We need the floor and sides of a 4U server case, 3,000 a year, which carry a mainboard with cards (60 N), a supply (25 N) and drives (20 N), and stay within 432 mm outside with nothing hanging below the underside. Measured from the centre plane (x), the rack ears' front face (y) and the underside (z), the front wall's rear face is at y = 26.2, the case ends at y = 468 and the cover's lower edge is at z = 162. Inside, the ATX, microATX and EEB screw pattern of 15 points starts at x = -188, y = 440.7, on 10 mm standoffs with the board at z = 14.2; the supply rests at z = 4.2 from x = 122 to 208, and the drive cage's feet at z = 10, x = 110, y = 80 and 182. Slide rails bolt outside with M4 at z = 66.5 and 88.5, y = 75.5, 167.5, 258, 351, 429 and 455.

This part carries everything else, so I make floor and sides from one sheet of 1.2 mm galvanised steel, punched flat and folded to a U 430 wide. The sides stop at 161.4, which leaves 0.6 below the cover.

Each board point is a boss 3 high with a 9 mm flat top, pierced 4.2 for a clinch nut. Boss and 10 mm standoff bring the board to 14.2, and the nut's head hides in the hollow, so the underside stays flat. Two ridges of the same height, 100 long, carry the supply.

A plain 1.2 sheet holds under two turns of M4 thread. The slide rail holes are therefore drawn inward into collars 1.3 high, which gives 2.5 of thread and leaves the outside flat for the rail. At the front, a strip of the floor is folded up 25.5 high, so that the front wall can be riveted along its foot as well as at the sides.

The part in CadQuery (millimetres):

```python
"""Body."""

import cadquery as cq

W, H, D = 430, 176, 468
T = 1.2                                   # shell sheet; every inside radius is one thickness
XO = W / 2
WALL = 25                                 # front face of the front wall
BACK = WALL + T                           # its rear face, where the body starts
SEAM = 162                                # lower edge of the cover
RELIEF = 2                                # slit beside a flange
SEAM_GAP = 0.6
RAIL_HOLES = [(y, z) for y in (75.5, 167.5, 258, 351, 429, 455) for z in (66.5, 88.5)]      # M4, for slide rails
SPARE_HOLES = {1: [(411, 134), (407, 44)], -1: [(427, 133), (402, 110), (402, 75), (429, 49), (402, 48)]}
BOSS_D, BOSS_H = 9, 3
TAB_Z = (29, H - 29)
PANEL = 453                               # inner face of the recessed slot panel
DATUM_X = -188
DATUM_Y = PANEL - 12.27
BOARD_HOLES = [(DATUM_X + x, DATUM_Y - (22.86 if x > 200 and y == 0 else y))
               for x in (0, 124.46, 281.94) for y in (0, 154.94, 227.33, 312.42)]      # the fourth row is for 330 boards
BOSSES = BOARD_HOLES + [(DATUM_X + x, DATUM_Y - y) for x, y in ((78.74, 0), (58.42, 154.94), (78.74, 154.94))]      # and microATX holes B, R, S
CARD_L = 337
SUPPLY_X = 122
CAGE_X = (117, 207)
CAGE_LUGS = (80, 182)
GUIDE_H = 9
RETAINER_Y = PANEL - CARD_L - GUIDE_H / 2

# Places on the side walls are (y, z), on the floor (x, y)
FRONT_RIVETS = [(68, z) for z in TAB_Z]
SILL_RIVETS = [(x, 20) for x in (-165, -62, 60)]
REAR_RIVETS = {1: [(450, 148), (444, 31)], -1: [(457, 141), (458, 23)]}
HEEL_RIVETS = [(x, 460.5) for x in range(-190, 100, 70)]      # through floor, rear wall and slot panel
CAGE_SCREWS = [(y, z) for y in (74, 158) for z in (52, 114)]
LUG_SCREWS = [(CAGE_X[0] - 7, y) for y in CAGE_LUGS]
RETAINER_SIDE_SCREWS = [(RETAINER_Y - 13, z) for z in (77, 110)]
RETAINER_FLOOR_SCREWS = [(x, RETAINER_Y - 10) for x in (-190, -95)]
EAR_SCREWS = [(36, z) for z in TAB_Z]
SINK_RIVET = (3.3, 6, 120)                # hole, head, angle
SINK_M3 = (3.8, 5.5, 90)
COLLAR_H = 1.3
CLINCH_D = 4.2
STANDOFF_D = 5.4
RIVET_HOLE = 3.4                          # on the blind side

# Outer faces, with the normal pointing out of the sheet
right = cq.Workplane("YZ", origin=(XO, 0, 0))
left = cq.Workplane("ZY", origin=(-XO, 0, 0))
under = cq.Workplane("YX")
front = cq.Workplane("XZ", origin=(0, BACK, 0))


def swapped(points):
    """Points for the left and under planes, whose axes are exchanged."""
    return [(b, a) for a, b in points]


# Floor and side walls
body = (
    cq.Workplane("XY", origin=(0, BACK, 0))
    .box(W, D - BACK, SEAM - SEAM_GAP, centered=(True, False, False))
    .edges("|Y and <Z").fillet(2 * T)
    .faces(">Z or <Y or >Y").shell(-T)
)

# Sill flange, with relief slits beside it
sill = (-175, 68)
relief = (
    cq.Workplane("XY", origin=(sill[0] - RELIEF, BACK, 0))
    .box(sill[1] - sill[0] + 2 * RELIEF, 4, T, centered=False)
)
flange = (
    cq.Workplane("XY", origin=(sill[0], BACK, 0))
    .box(sill[1] - sill[0], 6, 25.5, centered=False)
    .edges("|X and <Y and <Z").fillet(2 * T)
    .faces(">Z or >Y or <X or >X").shell(-T)
)
body = body.cut(relief).union(flange)

# Flat tops raised on walls of 45 degrees
bosses = (
    cq.Workplane("XY")
    .pushPoints(BOSSES)
    .circle(BOSS_D / 2 + BOSS_H)
    .extrude(BOSS_H, taper=45)
)
ridge_sketch = (
    cq.Sketch()
    .push([(SUPPLY_X + x, 390) for x in (18, 68)])
    .rect(6 + 2 * BOSS_H, 100 + 2 * BOSS_H)
    .reset()
    .vertices()
    .fillet(BOSS_H + 0.5)
)
ridges = cq.Workplane("XY").placeSketch(ridge_sketch).extrude(BOSS_H, taper=45)
for punch in (bosses, ridges):
    body = body.union(punch.translate((0, 0, T))).cut(punch)

# Holes in the floor and the sill
body = (
    body.copyWorkplane(cq.Workplane("XY", origin=(0, 0, T + BOSS_H)))
    .pushPoints(BOSSES).hole(CLINCH_D, T)
    .copyWorkplane(cq.Workplane("XY", origin=(0, 0, T)))
    .pushPoints(LUG_SCREWS).hole(STANDOFF_D, T)
    .copyWorkplane(front).pushPoints(SILL_RIVETS).hole(RIVET_HOLE, T)
)

# Extruded and tapped holes for the slide rails
collars = (
    cq.Workplane("YZ", origin=(XO - T - COLLAR_H, 0, 0))
    .pushPoints(RAIL_HOLES)
    .circle((4 + T) / 2)
    .extrude(COLLAR_H)
)
body = body.union(collars).union(collars.mirror("YZ"))

# Holes in the side walls; those for rails and ears go through both
body = (
    body.copyWorkplane(right).pushPoints(RAIL_HOLES).hole(4)
    .copyWorkplane(right).pushPoints(EAR_SCREWS).hole(5)
    .copyWorkplane(right).pushPoints(SPARE_HOLES[1]).hole(4, T)
    .copyWorkplane(left).pushPoints(swapped(SPARE_HOLES[-1])).hole(4, T)
)

# Countersinks
body = (
    body.copyWorkplane(right)
    .pushPoints(FRONT_RIVETS + REAR_RIVETS[1]).cskHole(*SINK_RIVET, depth=T)
    .copyWorkplane(left)
    .pushPoints(swapped(FRONT_RIVETS + REAR_RIVETS[-1])).cskHole(*SINK_RIVET, depth=T)
    .copyWorkplane(under)
    .pushPoints(swapped(HEEL_RIVETS)).cskHole(*SINK_RIVET, depth=T)
    .copyWorkplane(right)
    .pushPoints(CAGE_SCREWS).cskHole(*SINK_M3, depth=T)
    .copyWorkplane(left)
    .pushPoints(swapped(RETAINER_SIDE_SCREWS)).cskHole(*SINK_M3, depth=T)
    .copyWorkplane(under)
    .pushPoints(swapped(RETAINER_FLOOR_SCREWS)).cskHole(*SINK_M3, depth=T)
)

result = body
```
